A classroom robot truck rolls on two of these at the front, on desks and smooth floors. The tyre goes by hand onto a rigid rim with a 37 mm seat; a band on the rim, 0.7 mm high, runs from 2.6 to 17.2 mm across the width, measured from the tyre's inner face. The finished wheel must be about 62 mm in diameter and 20 mm wide. It carries 2 N without air pressure, must grip sideways when steered, must not turn on its rim, and should be light. We make 20,000 a year and cannot mould it onto the rim.

Grip and stretch call for a soft material, and TPE runs on ordinary injection presses. The bore is moulded 2.2% under the seat, at 36.2 mm, so the tyre holds itself by tension without glue.

A solid ring would be about 40 cm³. The load is only 2 N, so the inside is hollowed out and roughly half of that goes. What remains is a 3.8 mm crown on two 2.6 mm side walls, which end as beads on either side of the rim's band.

The hollow is 54.4 mm across behind a 36.2 mm bore. The tyre must therefore stretch by half to leave its core. The core floats free once both mould plates are clear, and the tyre is stripped off it.

Two grooves 0.6 mm deep run round the tread. Forty slots cut each shoulder into blocks, and the two rows are staggered by half a pitch.

CAD program (CadQuery, mm):

```python
"""Front tyre."""

import cadquery as cq

FRONT_TYRE_D = 62
FRONT_TYRE_W = 20
FRONT_RIM_D = 37
BEAD_W = 2.6
TYRE_CROWN = 3.8
TREAD_DEEP = 0.6
TYRE_STRETCH = 0.022  # a tyre's bore is moulded this share smaller than its seat
d = FRONT_TYRE_D
width = FRONT_TYRE_W
rim_d = FRONT_RIM_D
shoulder = 3
room = FRONT_TYRE_D / 2 - TYRE_CROWN
blocks = 40

r, seat = d / 2, rim_d / 2 * (1 - TYRE_STRETCH)
rubber = (
    cq.Workplane("XZ")
    .polyline([(seat, 0.8), (seat + 1, 0), (r, 0), (r, width), (seat + 1, width), (seat, width - 0.8)])
    .close()
    .revolve(360, (0, 0, 0), (0, 1, 0))
    .edges(cq.selectors.RadiusNthSelector(-1))
    .fillet(shoulder)
)
cavity = (
    cq.Workplane("XY", origin=(0, 0, BEAD_W))
    .circle(room)
    .extrude(width - 2 * BEAD_W)
    .edges("%CIRCLE")
    .fillet(max(shoulder - 1.7, 0.1))
)
rubber = rubber.cut(cavity)

for z in (width / 2 - 2.6, width / 2 + 2.6):
    groove = (
        cq.Workplane("XY", origin=(0, 0, z - 0.6))
        .circle(r + TREAD_DEEP)
        .circle(r - TREAD_DEEP)
        .extrude(1.2)
    )
    rubber = rubber.cut(groove)

for face, way, start in ((0, 1, 0), (width, -1, 180 / blocks)):
    slots = (
        cq.Workplane("XY", origin=(0, 0, face))
        .polarArray(r, start, 360, blocks)
        .rect(2 * TREAD_DEEP + 0.2, 1.2)
        .extrude(way * (width / 2 - 4.2))
    )
    rubber = rubber.cut(slots)

result = rubber
```
